- Job: gather the push of three nested coil springs and pass it to a pull rod, inside the balancer of a robot arm.
- It slides 192 mm in a greased, honed steel barrel of 250.4 mm bore.
- Datum: the rod's 40 mm shoulder, against which the piston sits. Behind it the rod has an M24 thread, 50 mm long.
- Spring seats: outer spring (bore 198 mm) 30 mm behind the shoulder, middle (156 mm) 24 mm, inner (120 mm) 18 mm. Each must stay centred.
- Largest loads: about 13, 9 and 6 kN, together 28 kN, all taken by the rod's nut.
- Nut: 36 mm across flats, 28.7 mm high, tightened from behind with a socket.
- At the rear end of the stroke the barrel's lid is 55.6 mm behind the shoulder.
- Air must pass freely from one side to the other.
- Needed: 400 a year.

Everything except the vent is round about one axis, so I turn the piston from a sawn billet; the nut's pocket is then milled. Cast iron runs well in a greased steel bore, and no separate guide ring is needed.

The rim is 250 mm across, 0.4 mm smaller than the bore, and 20 mm long. In front of it rise three steps of 197, 155 and 119 mm. Each fits inside its spring with 1 mm to spare, and the ledges give the three seat depths.

The lid leaves no room for a nut behind the piston. A 60 mm pocket therefore sinks it, with space for the socket. The nut's end stays 3 mm inside the rear face, which itself clears the lid by 5.6 mm.

Under the nut 18 mm of iron remains. The shear there is 28,000 / (π × 36 × 18) = 14 MPa.

A 12 mm hole beside the pocket lets the air through.

The model, in build123d:

```python
"""Piston. z = 0 is the outer spring's seat, and z points forward, to the rod's shoulder at z = 30."""

import math
from collections import namedtuple
from build123d import *

Holes = namedtuple("Holes", "face spots d depth kind sink pitch lead", defaults=("through", None, None, 0))  # sink: (diameter, height) of a spot face; lead: a chamfer at the mouth
Seat = namedtuple("Seat", "face d depth rough mouth", defaults=(0,))  # a bored recess, opened from the diameter rough; its lead-in lies mouth deep
Pad = namedtuple("Pad", "face d rough", defaults=(0,))  # a round machined face
Land = namedtuple("Land", "face length width")  # an oblong machined face
Bevel = namedtuple("Bevel", "face circles height draft", defaults=(0, None))  # the broken edge round a face; its outline runs round circles (x, y, radius), less the draft of a cast boss of that height
Turned = namedtuple("Turned", "outer inner edge blend", defaults=((), 0.6, 0))  # steps (diameter, from z, to z); blend rounds the largest step


def upper(z, centre=(0, 0)):
    return Plane((*centre, z), x_dir=(1, 0, 0), z_dir=(0, 0, 1))


def under(z, centre=(0, 0)):
    return Plane((*centre, z), x_dir=(1, 0, 0), z_dir=(0, 0, -1))


PITCH = {3: 0.5, 4: 0.7, 5: 0.8, 6: 1, 8: 1.25, 10: 1.5, 12: 1.75, 16: 2, 20: 2.5, 24: 3}
DRILL_POINT, JIG_DRILL_POINT = 140, 118
LEAD_IN = 0.8
EDGE_BREAK, EDGE_PAST = 1, 1  # the chamfer on cut edges that a hand meets, and how far it runs on where a cast or flame-cut outline strays
DRAFT = 1.5
STOCK = 4
BARREL_D = 280
BARREL_WALL = 15
BARREL_BORE = BARREL_D - 2 * BARREL_WALL + 0.4  # honed
VENT_D = 6
ROD_THREAD = 24
PISTON_T, PISTON_BOSS_H, NUT_SEAT, SPRING_STEP = 20, 30, 12, 6
SPRINGS = {"Outer spring": (242, 22, 7.5, 700), "Middle spring": (192, 18, 9.25, 660), "Inner spring": (148, 14, 11.5, 630)}  # outside, wire, active coils, free length
SPRING_LIFT = {name: k * SPRING_STEP for k, name in enumerate(SPRINGS)}  # each stands on a step of its own at both ends, round the next step
SPRING_PILOTS = [(outside - 2 * wire - 1, SPRING_LIFT[name], SPRING_LIFT[name] + SPRING_STEP) for name, (outside, wire, *_) in SPRINGS.items()]
PISTON = Turned([(BARREL_BORE - 0.4, -PISTON_T, 0), *SPRING_PILOTS[:-1], (*SPRING_PILOTS[-1][:2], PISTON_BOSS_H)], [(ROD_THREAD + 0.5, -PISTON_T, PISTON_BOSS_H)], LEAD_IN)
PISTON_FEATURES = [Seat(under(-PISTON_T), 60, PISTON_T + NUT_SEAT, ROD_THREAD), Holes(under(-PISTON_T), [(45, 0)], 2 * VENT_D, PISTON_T + PISTON_BOSS_H)]


def rim(circles, inset=0):
    """The outline that runs anticlockwise round circles (x, y, radius); a negative radius makes a hollow bend."""
    circles = [(Vector(x, y), r - inset) for x, y, r in circles]
    runs = []
    for (a, ra), (b, rb) in zip(circles, circles[1:] + circles[:1]):
        heading = math.atan2((b - a).Y, (b - a).X) + math.asin((ra - rb) / (b - a).length)
        outward = Vector(math.sin(heading), -math.cos(heading))
        runs.append((a + outward * ra, b + outward * rb))
    edges = []
    for (start, end), (following, _) in zip(runs, runs[1:] + runs[:1]):
        edges += [Edge.make_line(start, end), Edge.make_tangent_arc(end, end - start, following)]
    return Face(Wire(edges))


def disc(radius, centre=(0, 0)):
    return Face(Wire.make_circle(radius, upper(0, centre)))


def drafted(outline, start, end, edge=0, draft=DRAFT):
    """A cast block that narrows from z = start to z = end, with its far edge rounded."""
    block = Solid.extrude_taper(Pos(0, 0, start) * (outline if (outline.normal_at().Z > 0) == (end > start) else -outline), (0, 0, end - start), draft)
    return block.fillet(edge, block.faces().sort_by(Axis.Z)[-1 if end > start else 0].edges()) if edge else block


def rod(d, start, end, centre=(0, 0), face=Plane.XY):
    return Solid.make_cylinder(d / 2, abs(end - start), Plane(face.location * Pos(*centre, min(start, end))))


def spun(points):
    """The solid swept about z by the outline through points (radius, z)."""
    return Solid.revolve(Face(Wire.make_polygon([(r, 0, z) for r, z in points])), 360, Axis.Z)


def drill_size(holes):
    """Diameter and full depth of the drilled hole."""
    if holes.kind.startswith("tapped"):
        pitch = holes.pitch or PITCH[holes.d]
        return round(holes.d - pitch + 0.01, 1), holes.depth + (1 if "through" in holes.kind else 3 * pitch)
    if holes.kind.startswith("reamed"):
        return round(holes.d) - (0.2 if holes.d < 13 else 0.5), holes.depth + (1 if "through" in holes.kind else 0.2 if "jig" in holes.kind else 2)
    return holes.d, holes.depth + 1


def bevel_foot(bevel):
    """The circles round which the foot of an edge's chamfer runs, just outside the metal."""
    return [(x, y, r - math.tan(math.radians(bevel.draft or DRAFT)) * bevel.height + EDGE_PAST) for x, y, r in bevel.circles]


def cutter(feature):
    """What one hole, seat, face or broken edge takes away, with z = 0 at its face."""
    if isinstance(feature, Bevel):
        circles, depth = bevel_foot(feature), EDGE_BREAK + EDGE_PAST
        foot = rim(circles) if len(circles) > 1 else disc(circles[0][2])
        return Solid.extrude(Pos(0, 0, -depth) * foot, (0, 0, depth + EDGE_PAST)) - drafted(foot, -depth, EDGE_PAST, draft=45)
    if isinstance(feature, Land):
        return Solid.make_box(feature.length, feature.width, STOCK + 2, upper(0, (-feature.length / 2, -feature.width / 2)))
    r = feature.d / 2
    if isinstance(feature, Pad):
        return rod(feature.d, 0, STOCK + 2)
    if isinstance(feature, Seat):
        return spun([(0, STOCK + 2), (r + LEAD_IN, STOCK + 2), (r + LEAD_IN, -feature.mouth), (r, -feature.mouth - LEAD_IN), (r, -feature.depth), (0, -feature.depth)])
    mouth = [(0, feature.sink[1]), (feature.sink[0] / 2, feature.sink[1]), (feature.sink[0] / 2, 0), (r, 0)] if feature.sink else [(0, 1), (r, 1)]
    if feature.lead:
        mouth = [(0, 1), (r + feature.lead, 1), (r + feature.lead, 0), (r, -feature.lead)]
    if "through" in feature.kind:
        return spun([*mouth, (r, -feature.depth - 1), (0, -feature.depth - 1)])
    (d, depth), tip = drill_size(feature), JIG_DRILL_POINT if "jig" in feature.kind else DRILL_POINT
    return spun([*mouth, (r, -feature.depth), (d / 2, -feature.depth), (d / 2, -depth), (0, -depth - d / 2 / math.tan(math.radians(tip / 2)))])


def spots_of(feature, lift=0):
    return [feature.face.location * Pos(u, v, lift) for u, v in getattr(feature, "spots", [(0, 0)])]


def machine(*features):
    """Cuts the features from the part that is being built."""
    for feature in features:
        add([place * cutter(feature) for place in spots_of(feature)], mode=Mode.SUBTRACT, clean=False)


def contour(steps, edge, side):
    """Corners (radius, z) along turned steps, outside (side 1) or in a bore (-1), with every sharp edge chamfered."""
    points = []
    for k, (d, low, high) in enumerate(steps):
        r = d / 2
        proud_below = k == 0 or side * (d - steps[k - 1][0]) > 2 * edge
        proud_above = k == len(steps) - 1 or side * (d - steps[k + 1][0]) > 2 * edge
        points += [(r - side * edge, low), (r, low + edge)] if proud_below and edge else [(r, low)]
        points += [(r, high - edge), (r - side * edge, high)] if proud_above and edge else [(r, high)]
    return points


def contours(piece):
    """Outside and bore of a turned piece; a drilled bore is left sharp, and a blind one ends square."""
    outside = contour(piece.outer, piece.edge, 1)
    bore = contour(piece.inner, piece.edge * (piece.inner[0][0] > 25), -1) if piece.inner else []
    if bore and bore[-1][1] < outside[-1][1]:
        bore[-2:] = [(piece.inner[-1][0] / 2, piece.inner[-1][2]), (0, piece.inner[-1][2])]
    if piece.blend:
        d, _, high = max(piece.outer)
        k = outside.index((d / 2, high - piece.edge))
        outside[k : k + 2] = [(d / 2, high - piece.blend), (d / 2 - piece.blend, high, piece.blend)]
    return outside, bore


def turned(piece):
    outside, bore = contours(piece)
    points = outside + ([(0, outside[-1][1])] if not bore or bore[-1][0] == 0 else []) + (bore[::-1] or [(0, outside[0][1])])
    edges = []
    for a, b in zip(points, points[1:] + points[:1]):
        start, end = (a[0], 0, a[1]), (b[0], 0, b[1])
        edges.append(Edge.make_tangent_arc(start, (0, 0, 1), end) if len(b) == 3 else Edge.make_line(start, end))
    return Face(Wire(edges))


def make_turned(piece, *features):
    with BuildPart() as part:
        revolve(turned(piece), Axis.Z)
        machine(*features)
    return part.part


result = make_turned(PISTON, *PISTON_FEATURES)
```
